- Four of these carry a quadcopter's camera and battery shell over its motor plate and keep the rotors' vibration, 350 to 750 Hz, out of the picture.
- Floating mass: 154 g on the four. A straight 50 g knock pulls each with 19 N, a sideways one pulls two of them with up to 46 N each.
- Lower seat: a 6.4 mm hole in a 2.5 mm plate.
- Upper seat: a 6.4 mm hole through a 1 mm lip, with a 10 mm recess above it. The lip's underside is 8.6 mm above the plate.
- A hard plug goes into each end after fitting: cap 7.6 mm, stem 4.2 mm, with a 4.8 mm barb 4.4 mm behind its cap. The barb needs an edge to catch on.
- Fitted by hand, without glue. 0 to 40 °C.
- 48,000 a year.

Nothing may bridge the gap stiffly, so the damper is a single hollow ball of soft silicone, 40 Shore A, with a neck and a flange at each end. Silicone hardly changes its stiffness from 0 to 40 °C.

The ball is 10.8 mm across outside and 6 mm inside. The necks are weakest: 46 N on their 20 mm² gives 2.3 MPa, about a third of their strength. They fill the 6.4 mm holes and match the plate and lip in length. The 9 mm flanges overlap the holes by 1.3 mm all round, yet fold enough to be buttoned in by hand. The plugs then keep them from folding back out under a pull: their stems fill the bores, and their 7.6 mm caps are wider than the holes.

A 4 mm bore runs in from each end and widens into the hollow 3.8 to 4.4 mm deep, which gives the plug's barb its edge.

It is pressed between two mould halves round a core pin. To come off the pin, the 4 mm bore has to stretch over 6 mm, by half, which silicone does easily.

The model, in CadQuery:

```python
"""Damper, upright on the z axis. The motor plate's underside lies at z = 28.5, its top at z = 31."""

import cadquery as cq

PLATE_Z, PLATE_T = 28.5, 2.5
PLATE_TOP = PLATE_Z + PLATE_T
LEAD_IN = 0.3
DECK_Z = 42
DECK_T = 2.4
DECK_UNDER = DECK_Z - DECK_T
NECK_D, FLANGE_D, FLANGE_T, SHOULDER_D, BALL_D, DAMPER_BORE, HOLLOW_D = 6.4, 9, 1, 9.6, 10.8, 4, 6
SEAT_Z = 40.6
BARB_D = 4.8
BARB_AT = 4.4


def make_damper():
    # A hollow ball with a neck and a flange at each end
    foot, head, middle = PLATE_Z - FLANGE_T, SEAT_Z + FLANGE_T, (PLATE_TOP + DECK_UNDER) / 2
    low, high = foot + BARB_AT, head - BARB_AT  # the ends of the hollow, behind which the two plugs' barbs catch
    return (
        cq.Workplane("XZ")
        .polyline([
            (BARB_D / 2, low), (DAMPER_BORE / 2, low - 2 * LEAD_IN), (DAMPER_BORE / 2, foot),
            (FLANGE_D / 2 - 0.4, foot), (FLANGE_D / 2, foot + 0.4), (FLANGE_D / 2, PLATE_Z),
            (NECK_D / 2, PLATE_Z), (NECK_D / 2, PLATE_TOP), (SHOULDER_D / 2, PLATE_TOP),
        ])
        .threePointArc((BALL_D / 2, middle), (SHOULDER_D / 2, DECK_UNDER))
        .polyline([
            (NECK_D / 2, DECK_UNDER), (NECK_D / 2, SEAT_Z), (FLANGE_D / 2, SEAT_Z),
            (FLANGE_D / 2, head - 0.4), (FLANGE_D / 2 - 0.4, head), (DAMPER_BORE / 2, head),
            (DAMPER_BORE / 2, high + 2 * LEAD_IN), (BARB_D / 2, high),
        ], includeCurrent=True)
        .threePointArc((HOLLOW_D / 2, (low + high) / 2), (BARB_D / 2, low))
        .close()
        .revolve(360, (0, 0), (0, 1))
    )


result = make_damper()
```
